A 2.5 g camera on a small quadcopter tilts about a sideways axis; the pilot sets it between level and 40 degrees with the fingers, and it has to stay there while the rotors vibrate. On each side an M2 screw runs through the cover, through this part and into the camera, and is tightened. Measured outward from the camera's centre plane, the camera's side face is at 7.0 mm, a fixed lug with a 3.4 mm bore reaches from 7.8 to 9.3 mm, and the cover's inner face is at 10.0 mm. Two are fitted in each aircraft, 100,000 a year.

Bearing, vibration damper and brake can be one piece of rubber here, because the screw already supplies the clamping force. Silicone suits all three, and compression moulding makes the shape, with only the flash to be removed.

The bush is 3.3 mm long in a 3.0 mm gap. It is squeezed by 0.15 mm at each end, 9% in all, and the friction on its end faces holds the tilt. I estimate about 10 mN·m, to be tested; the camera's own weight, 0.025 N at a few millimetres, needs far less.

A groove 3.4 mm in diameter and 1.5 mm wide sits in the lug, between two 5 mm collars. The collars keep the bush in place before the screw is fitted, and keep the lug off camera and cover. The 2 mm bore fits the screw. The inner collar is soft enough to be pushed through the lug and stripped from the mould.

The model, in CadQuery:

```python
"""Camera bush. Drawn 0.15 into the camera and into the cover: the screw sets the squeeze, and its friction keeps the tilt."""

import cadquery as cq

LUG_OUT = 9.3
LUG_BORE = 3.4
BUSH_OUT = 10
BUSH_D = 5
CAMERA_HALF = 7

d = BUSH_D
neck = LUG_BORE
bore = 2
levels = (CAMERA_HALF - 0.15, 7.8, LUG_OUT, BUSH_OUT + 0.15)

foot, low, high, top = levels
groove = cq.Workplane("XY", origin=(0, 0, low)).circle(d).circle(neck / 2).extrude(high - low)
sleeve = (
    cq.Workplane("XY", origin=(0, 0, foot))
    .circle(d / 2)
    .extrude(top - foot)
    .edges("%CIRCLE")
    .fillet(0.3)
    .cut(groove)
    .faces(">Z")
    .workplane(origin=(0, 0, top))
    .hole(bore)
)

result = sleeve
```
